In a tracked robot each gear motor turns a track pulley through a small gear running inside a ring gear. This part is the small gear. Distances are from the body wall's outer face, in mm.

- Ring gear: 72 internal teeth, module 1.25, 20° pressure angle, from 10 to 20. The axes are 33.75 apart.
- Motor shaft: 10 in diameter, ending at 20.5, with a 3 x 3 x 10 parallel key and an M4 thread in its end.
- A distance collar on the shaft ends at 9; the gear must be clamped against it by a 12 mm washer.
- The pulley's web begins at 26, and washer and screw head need 3.2 of that room.
- Torque: 1.6 N m rated, 3.1 N m peak, both ways.
- The pulley, with its ring gear, is pushed on from outside, where nobody sees the teeth meet.
- Greased and shielded from dust. Quantity: two a year.

The centre distance fixes the tooth count: 72 - 2 × 33.75 / 1.25 = 18. That is just above the 17 below which 20° teeth are undercut.

I make it 12 mm wide. It then overlaps the ring gear by 1 mm at each side, and it stands 0.5 mm past the shaft's end, so the washer clamps the gear and not the shaft.

At peak the tooth force is 3.1 / 0.01125 = 276 N. Over the 10 mm in mesh that bends the teeth with 276 / (10 × 1.25 × 0.31) = 71 MPa. 42CrMo4 takes this without hardening, though the flanks depend on clean grease.

The blank is turned and reamed, the teeth are hobbed on that bore so that they run true, and the keyway is broached. It leaves 3.1 mm of metal under the tooth roots. The outer ends of the teeth have a 1 mm chamfer, so the ring gear finds its way on. Blackening keeps rust off until it is greased.

The model, in CadQuery:

```python
"""Pinion. Its inner end is z = 0, 9 mm outside the body wall's outer face; z points outward."""

import math
import cadquery as cq

LEAD_IN = 0.5
GEAR_MODULE = 1.25
GEAR_ANGLE = 20
GEAR_BACKLASH = 0.08
PINION_TEETH = 18
TOOTH_LEAD = 1
PINION_D = GEAR_MODULE * (PINION_TEETH + 2)
PINION_W = 12
KEY_W = 3
KEYWAY_TO = 6.4
SHAFT_D = 10


def polar(r, angle):
    return (r * math.cos(math.radians(angle)), r * math.sin(math.radians(angle)))


def turned(*points):
    """A round piece about z, from half its section as radius and height."""
    return cq.Workplane("XZ").polyline(points).close().revolve(360, (0, 0, 0), (0, 1, 0))


def flank(teeth, module, angle, thickness, r):
    """Degrees from the middle of an involute tooth to its flank at radius r; thickness is on the pitch circle."""
    pitch_r = teeth * module / 2
    base_r = pitch_r * math.cos(math.radians(angle))
    involute = lambda at: math.tan(a := math.acos(min(1, base_r / at))) - a
    return math.degrees(thickness / 2 / pitch_r + involute(pitch_r) - involute(r))


def toothed(teeth, module, angle, thickness, root_r, tip_r):
    """An involute wheel's outline, with a tooth on +x."""
    foot_r = max(root_r, teeth * module / 2 * math.cos(math.radians(angle)))
    mid_r = (foot_r + tip_r) / 2
    foot, mid, tip = [flank(teeth, module, angle, thickness, r) for r in (foot_r, mid_r, tip_r)]
    step = 360 / teeth
    outline = cq.Workplane("XY").moveTo(*polar(root_r, -foot))
    for at in (k * step for k in range(teeth)):
        if foot_r > root_r:
            outline = outline.lineTo(*polar(foot_r, at - foot))
        outline = (
            outline.threePointArc(polar(mid_r, at - mid), polar(tip_r, at - tip))
            .threePointArc(polar(tip_r, at), polar(tip_r, at + tip))
            .threePointArc(polar(mid_r, at + mid), polar(foot_r, at + foot))
        )
        if foot_r > root_r:
            outline = outline.lineTo(*polar(root_r, at + foot))
        outline = outline.threePointArc(polar(root_r, at + step / 2), polar(root_r, at + step - foot))
    return outline.close()


thickness, root_r = math.pi * GEAR_MODULE / 2 - GEAR_BACKLASH, GEAR_MODULE * (PINION_TEETH / 2 - 1.25)
pinion = toothed(PINION_TEETH, GEAR_MODULE, GEAR_ANGLE, thickness, root_r, PINION_D / 2).extrude(PINION_W)

r = SHAFT_D / 2
bore = turned((0, 0), (r + LEAD_IN, 0), (r, LEAD_IN), (r, PINION_W), (0, PINION_W))
tip = PINION_D / 2
lead = turned((tip - TOOTH_LEAD, PINION_W), (tip + TOOTH_LEAD, PINION_W - 2 * TOOTH_LEAD), (tip + TOOTH_LEAD, PINION_W))
keyway = cq.Workplane("XY").box(KEYWAY_TO, KEY_W, PINION_W, centered=(False, True, False))

result = pinion.cut(bore).cut(lead).cut(keyway)
```
